- Stiffens one end of a sheet aluminium lid and takes the push of a gas spring. The same part must serve the front and the rear end.
- Datum: the middle of the lid's frame, along the rib.
- Two side tubes, 20 mm wide, butt against it with their axes at ±241 mm.
- A ribbed plastic plug closes each of its own ends against water; the plug's head stands out 2 mm.
- Below, it presses a foam seal, 9 mm high when free, to 6.5 mm. From the lid's underside to the seal's seat is 26.5 mm.
- The spring's ball stud sits in a round boss, 12 mm across, at +61 mm, half-way up the outward face. The ball is 9 mm outside that face.
- Spring force: 80 N extended, about 104 N compressed, in the plane across the lid.
- Hosed and disinfected daily. 400 a year.

The room below the lid less the squeezed seal leaves 26.5 − 6.5 = 20 mm, so the rib is 20 mm square tube. Its flat lower face presses the foam evenly. I choose 6063-T6 with a 1.5 mm wall, a stock section that welds to the sheet.

Held at the side tubes, the rib sees at most 104 × 302 × 180 / 482 = 12 N·m from the spring, about 20 MPa at the boss's hole. The ball lies 10 + 9 = 19 mm from the rib's axis, which adds only 2.0 N·m of twist.

It is sawn to 502 mm, so it covers the ends of both side tubes flush. One 12.1 mm hole, 61 mm from the middle, lets the boss in through the outward wall. The opposite wall stays whole and backs the boss. The hole lies at mid-height, where bending stress is lowest. One drilled part fits both ends of the lid.

The part in FreeCAD (millimetres):

```python
"""Lid end rib. Carries a gas spring's ball stud in a boss, let into its -x wall."""

import FreeCAD as App
import Part
from FreeCAD import Vector

X = Vector(1, 0, 0)
OPENING_XS = (-190, 272)
OPENING_YS = (267, 1195)
RIB = 20
RIB_WALL = 1.5
HINGE_X = -243
STRUT_ARM = 345
SLEEVE_HOLE = 12.1


def rounded_bar(side, radius, length):
    """Square bar along z, about its middle, with rounded long edges."""
    bar = Part.makeBox(side, side, length, Vector(-side / 2, -side / 2, -length / 2))
    return bar.makeFillet(radius, [e for e in bar.Edges if e.BoundBox.ZLength > length / 2])


def box_tube(side, wall, length):
    """Square tube along z, about its middle."""
    outside = rounded_bar(side, 1.5 * wall, length)
    inside = rounded_bar(side - 2 * wall, 0.5 * wall, length)
    return outside.cut(inside)


OPENING, OPENING_X = (OPENING_XS[1] - OPENING_XS[0], OPENING_YS[1] - OPENING_YS[0]), sum(OPENING_XS) / 2

tube = box_tube(RIB, RIB_WALL, OPENING[0] + 2 * RIB)
hole = Part.makeCylinder(SLEEVE_HOLE / 2, RIB_WALL, Vector(-RIB / 2, 0, HINGE_X + STRUT_ARM - OPENING_X), X)

result = tube.cut(hole)
Part.show(result)
```
